An outrunner motor for a drone needs the ring that carries its magnets round the stator and closes their magnetic circuit.

Heights count from the top face of the fixed motor base, which the ring must not touch.
- 42 magnets, 20 mm long, stand from 3 to 23 mm. Their backs fit a bore of 86 mm.
- The aluminium bell above has a spigot of 85.06 mm diameter, from 26 to 32 mm. Above it is a flange of 89 mm diameter.

The ring passes 5.5 N m to the bell at peak, and turns at up to 4,300 rpm. It must stay tight on the spigot at -20 °C, and the magnets must all end at the same height. Rain can reach it. 240 a year.

Steel is needed here, because the magnetic flux returns through the ring. Mild steel S235 does this cheaply, and the ring is turned from tube. Paint keeps rust off the open faces.

It is 89 mm across, flush with the bell's flange, and 31 mm long. It starts 1 mm above the fixed base. The wall behind the magnets is 1.5 mm.

The bore is 86 mm up to a height of 23 mm and 85 mm above that. The 0.5 mm shoulder stops every magnet at the same height.

On the 85.06 mm spigot the upper bore is 0.06 mm tight. Aluminium shrinks more than steel: over 40 °C the fit loses 85 x 11.5e-6 x 40 = 0.04 mm, so 0.02 mm remains at -20 °C. That is too little to trust with the torque alone, so the ring is pressed on with retaining compound. Between the chamfers 5.4 mm of the spigot's length is in contact, and 5.5 N m puts 5500 / (π x 85 x 5.4 x 42.5) = 0.09 MPa of shear on the compound, which holds several MPa. Both bores are cut in one chucking, so that the magnets run true to the bell.

The part in FreeCAD (millimetres):

```python
"""Rotor ring. Z = 0 lies 26 mm below the top face of the motor base."""

import FreeCAD as App
import Part
from FreeCAD import Vector

STATOR_Z = 29
STATOR_H = 20
BELL_D = 89
RING_BORE = 86
RING_Z = (27, 58)
RING_SEAT = 85


def turned(outside, inside):
    """Revolves (radius, z) points about Z; both lists rise in z."""
    points = [Vector(r, 0, z) for r, z in outside + inside[::-1]]
    profile = Part.Face(Part.makePolygon(points + points[:1]))
    return profile.revolve(Vector(0, 0, 0), Vector(0, 0, 1), 360)


def barrel(d, z0, z1, edge):
    return [(d / 2 - edge, z0), (d / 2, z0 + edge), (d / 2, z1 - edge), (d / 2 - edge, z1)]


def bore(d, z0, z1, edge=0.3):
    return [(d / 2 + edge, z0), (d / 2, z0 + edge), (d / 2, z1 - edge), (d / 2 + edge, z1)]


MAGNET_TOP = STATOR_Z + STATOR_H
ROTOR_RING = (
    barrel(BELL_D, *RING_Z, 0.2),
    [
        *bore(RING_BORE, *RING_Z)[:2],
        (RING_BORE / 2, MAGNET_TOP),
        (RING_SEAT / 2, MAGNET_TOP),
        *bore(RING_SEAT, *RING_Z)[2:],
    ],
)

result = turned(*ROTOR_RING)
Part.show(result)
```
